A small tilting arm turns on a hollow pin, and vacuum enters the pin's inner end from a room in the hub. This bush guides that end and keeps outside air from the room.

Requirements, measured from the shoulder at the bottom of the bush's seat:
- The seat is 5 mm H7 and runs out to the hub's face at 4.3 mm. Its first 0.5 mm is left as drilled, 4.8 mm across.
- The shoulder has a 3.6 mm hole, which must stay open to the pin.
- The pin is 2.98 mm across and hardened. It ends level with the shoulder, and its last 0.4 mm tapers. It rocks 4.1° each way, with little friction.
- A swinging weight passes 0.4 mm beyond the hub's face.
- Leakage stays under 0.1 l/min at 0.4 bar below atmosphere, even dry.
- A knock on the arm puts 180 N across the bush.
- It should conduct static, and work in a clean room.
- 300 are needed a year.

The leak limit sets the fit. A 3 mm bore leaves 0.01 mm a side around the pin. Over the 3.6 mm between the pin's taper and the bore's lead-in that passes some 0.02 l/min, or 0.06 with the pin against one side, so no rubber seal has to drag on it. A bore at the top of H7, 3.01 mm, would pass about 0.2 dry and miss the limit, so each bush's leak is to be tested.

Phosphor bronze holds such a gap, where a plastic would creep, and it conducts. Run dry it would wear and shed particles, so the pin gets a film of PFPE grease. The knock gives 180 / (3 × 3.6) = 17 MPa, which is light for bronze.

It is turned from bar. The outside is 5.03 mm for a press fit, and the full 4.3 mm length ends flush with the hub's face, clear of the weight. The first 0.6 mm is a 4.7 mm pilot: it leads the bush in and passes the part of the seat that the reamer doesn't reach. Pressing closes the bore slightly, so it is reamed again in place.

The part in build123d (millimetres):

```python
"""Inner bush."""

from build123d import *

SIDE_X = 9
EDGE = 0.3  # edge breaks and lead-ins
INNER_SEAT_D = 5
INNER_SEAT_X = 4.7
BUSH_PILOT_D, BUSH_PILOT_L = 4.7, 0.6  # leads the inner bush in, and stops on that shoulder
NOSE_D = 3
BRONZE_PRESS = 0.03  # the inner bush, H7/s7
INNER_BUSH_L = SIDE_X - INNER_SEAT_X


def corners(sketch, points):
    return [sketch.vertices().sort_by_distance((*point, 0))[0] for point in points]


# Along z, from its inner end. Besides its press, it is caught between its shoulder and the counterweight
r, pilot, seat = NOSE_D / 2, BUSH_PILOT_D / 2, (INNER_SEAT_D + BRONZE_PRESS) / 2
with BuildPart() as bush:
    with BuildSketch(Plane.XZ) as section:
        Polygon((r, 0), (pilot, 0), (pilot, BUSH_PILOT_L), (seat, BUSH_PILOT_L + EDGE), (seat, INNER_BUSH_L), (r, INNER_BUSH_L), align=None)
        chamfer(corners(section, [(r, INNER_BUSH_L)]), EDGE)
    revolve(axis=Axis.Z)

result = bush.part
```
